A palm-sized toy robot has a dark face, behind which two eyes light up. This part is the face. Heights are from the floor, depths forward from the head's seam.
- Window in the 1.5 mm head shell: about 37 mm wide, 83 to 107.6 high. Near the centreline its edges step in, to 84.1 and 105. The shell's surface lies 24 mm forward at the centre and curves back at the sides.
- Circuit board behind: front face 12 mm forward, bare at heights 86 and 104, 12 mm either side of centre.
- Two bosses, 4.4 mm across, hold the board on the centreline at 80.2 and 109.
- Eyes: 7 mm across, 6.5 mm either side, at 98. An infrared receiver sits at 89.5. Both work through this part.
- A 50 N thumb push must not drive it in.
- 400,000 a year.

The face must look dark, yet pass the eyes' light and infrared, so I mould it in smoked polycarbonate, which also takes knocks. The cavity is polished, and the gate sits on a side edge that the shell hides.

The pane follows the head's curve, set back 0.15 mm, and is about 2.65 mm thick. It fills the window with 0.15 mm of gap all round. Tabs 20 mm wide reach about 1.2 mm behind the window's top and bottom edges and take the cement. They fit there because the window steps in near the centreline, which keeps them about 0.5 mm off the two bosses.

Cement alone should not carry a thumb. Four posts, 2.4 mm across at their ends, stand on the bare spots of the board. If one took all 50 N it would see 50 / 4.5 = 11 MPa. The side edges end in blunt lands, since the curve would otherwise run out to a feather edge that fills badly and chips.

The model, in FreeCAD:

```python
"""Visor."""

import math
import FreeCAD as App
import Part
from FreeCAD import Vector

WALL = 1.5
DRAFT = 1.0
PLAY = 0.1
SIDES = (1, -1)
CORE_DRAFT = 0.6
HEAD_TOP, HEAD_MID, HEAD_LOW = 120, 93, 73.2
HEAD_HALF, HEAD_FRONT = 24, 24
HEAD_FULL = (3.0, 2.4, 2.55)  # how square it is: under the middle, over it, and in plan
EAR_Z = 94.5
EAR_X = 23.8
VISOR = [(6.1, 105, 1), (8.1, 107.6, 1), (17.6, 107.6, 4), (18.5, 95, 40), (17.6, 83, 4.5), (6.4, 83, 1), (5, 84.1, 1)]
VISOR_LAP, VISOR_POST_D, VISOR_POSTS = 1.2, 2.4, [(s * 12, z) for s in SIDES for z in (86, 104)]  # the posts stand on the eye board
EYE_BOARD_Y = -12


def cones(y, spots, d, length, draft=CORE_DRAFT):
    """Round bosses or holes, d across at y, that widen by the draft toward -y."""
    grown = d + 2 * length * math.tan(math.radians(draft))
    return [Part.makeCone(d / 2, grown / 2, length, Vector(x, y, z), Vector(0, -1, 0)) for x, z in spots]


def outline(corners, y, grow=0.0):
    """A wire at y through corners (x, z, radius), clockwise seen from the front."""
    spots = [Vector(x, y, z) for x, z, _ in corners]
    bends = []
    for k, (_, _, radius) in enumerate(corners):
        a = (spots[k] - spots[k - 1]).normalize()
        b = (spots[(k + 1) % len(spots)] - spots[k]).normalize()
        cosine, turn = a.dot(b), a.x * b.z - a.z * b.x
        out = Vector(-a.z - b.z, 0, a.x + b.x)
        tip = spots[k] + out * (grow / (1 + cosine))
        radius = max(radius + (grow if turn < 0 else -grow), 0)
        reach = radius * abs(turn) / (1 + cosine)
        depth = radius / math.sqrt((1 + cosine) / 2) - radius
        middle = tip + (b - a).normalize() * depth
        bends.append((tip - a * reach, middle, tip + b * reach, radius))
    edges = []
    for k, (start, middle, end, radius) in enumerate(bends):
        if radius > 0:
            edges.append(Part.Arc(start, middle, end).toShape())
        edges.append(Part.LineSegment(end, bends[(k + 1) % len(bends)][0]).toShape())
    return Part.Wire(edges)


def both_sides(half):
    return half + [(-x, *rest) for x, *rest in reversed(half)]


def evenly(points, count):
    """So many steps of one length along a line of points."""
    run = [0]
    for a, b in zip(points, points[1:]):
        run.append(run[-1] + math.dist(a, b))
    between, i = [], 0
    for k in range(1, count):
        s = run[-1] * k / count
        while run[i + 1] <= s:
            i += 1
        part = (s - run[i]) / (run[i + 1] - run[i])
        between.append(tuple(u + (v - u) * part for u, v in zip(points[i], points[i + 1])))
    return [points[0], *between, points[-1]]


def inset(rows, wall):
    """The rows of a body that lies one wall inside."""
    size = [(hi - lo) / 4 + deep / 2 for _, lo, hi, deep in rows]
    first, last, moved = rows[0][0], rows[-1][0], []
    for k, (x, lo, hi, deep) in enumerate(rows):
        a, b = max(k - 1, 0), min(k + 1, len(rows) - 1)
        step = wall * (1 + math.cos(math.atan2(size[b] - size[a], rows[b][0] - rows[a][0]))) / 2
        moved.append((x + wall * (first + last - 2 * x) / (last - first), lo + step, hi - step, deep - step))
    return moved


def section(row, full, crest, lean, past):
    """Half an outline across a loft: from the parting over its crest and back, leaning in by the draft."""
    x, lo, hi, deep = row
    top, slope, fine = lo + (hi - lo) * crest, math.tan(math.radians(DRAFT)), []
    for k in range(201):
        across, rise = math.cos(k * math.pi / 200), math.sin(k * math.pi / 200) if 0 < k < 200 else 0
        high = (deep + past) * rise ** (2 / full[2]) - past
        half, power = (hi - top, full[1]) if across > 0 else (top - lo, full[0])
        fine.append((x - lean * slope * high, -high, top + (half - slope * high) * math.copysign(abs(across) ** (2 / power), across)))
    points = [Vector(*p) for p in evenly(fine, 16)]
    start, end = [Vector(-lean * slope * way, -way, -slope) for way in SIDES]
    curve = Part.BSplineCurve()
    curve.interpolate(Points=points, Parameters=[float(k) for k in range(17)], InitialTangent=start, FinalTangent=end)
    return Part.Wire([curve.toShape(), Part.LineSegment(points[-1], points[0]).toShape()])


def half_body(rows, full, wall, crest=0.5):
    """A smooth solid in front of a parting, through rows (place, low, high, depth). It lies one wall inside, and reaches past the parting."""
    rows = inset(rows, wall)
    first, last = rows[0][0], rows[-1][0]
    wires = [section(r, full, crest, (2 * r[0] - first - last) / (last - first), wall / 2) for r in rows]
    return Part.makeLoft(wires, True, False, False, 8)


def helmet_body(wall):
    rows = []
    for k in range(-100, 101):
        x = (EAR_X - PLAY) * math.sin(k * math.pi / 200)
        low, top, deep = ((1 - abs(x / HEAD_HALF) ** n) ** (1 / n) for n in HEAD_FULL)
        rows.append((x, HEAD_MID - (HEAD_MID - HEAD_LOW) * low, HEAD_MID + (HEAD_TOP - HEAD_MID) * top, HEAD_FRONT * deep))
    return half_body(evenly(rows, 22), HEAD_FULL, wall, crest=(HEAD_MID - HEAD_LOW) / (HEAD_TOP - HEAD_LOW))


def visor_window(grow=0.0):
    corners, length = both_sides(VISOR), 17
    narrowed = grow + 0.1 - length * math.tan(math.radians(CORE_DRAFT))
    return Part.makeLoft([outline(corners, -9, grow + 0.1), outline(corners, -9 - length, narrowed)], True, True)


def visor_lands(grow=0.0):
    """What blunts the visor's two side edges."""
    ellipse = Part.Ellipse(Vector(-22, 0, EAR_Z + 17 + grow), Vector(-22, 15 + grow, EAR_Z), Vector(-22, 0, EAR_Z))
    return Part.Face(Part.Wire([ellipse.toShape()])).extrude(Vector(44, 0, 0))


# a tab behind the window's upper and lower edge
tab = Part.Face(outline(both_sides(VISOR), -9, VISOR_LAP)).extrude(Vector(0, -20, 0))
tab = tab.common(Part.makeBox(20, 20, 30, Vector(-10, -29, EAR_Z - 15)))
flange = helmet_body(WALL + PLAY).common(tab)

room = helmet_body(WALL + 1.3).fuse(visor_lands())
for post in cones(EYE_BOARD_Y, VISOR_POSTS, VISOR_POST_D, 12, DRAFT):
    room = room.cut(post)

part = helmet_body(0.15).common(visor_window(-0.15))
part = part.fuse(flange).cut(room)

result = part.removeSplitter()
Part.show(result)
```
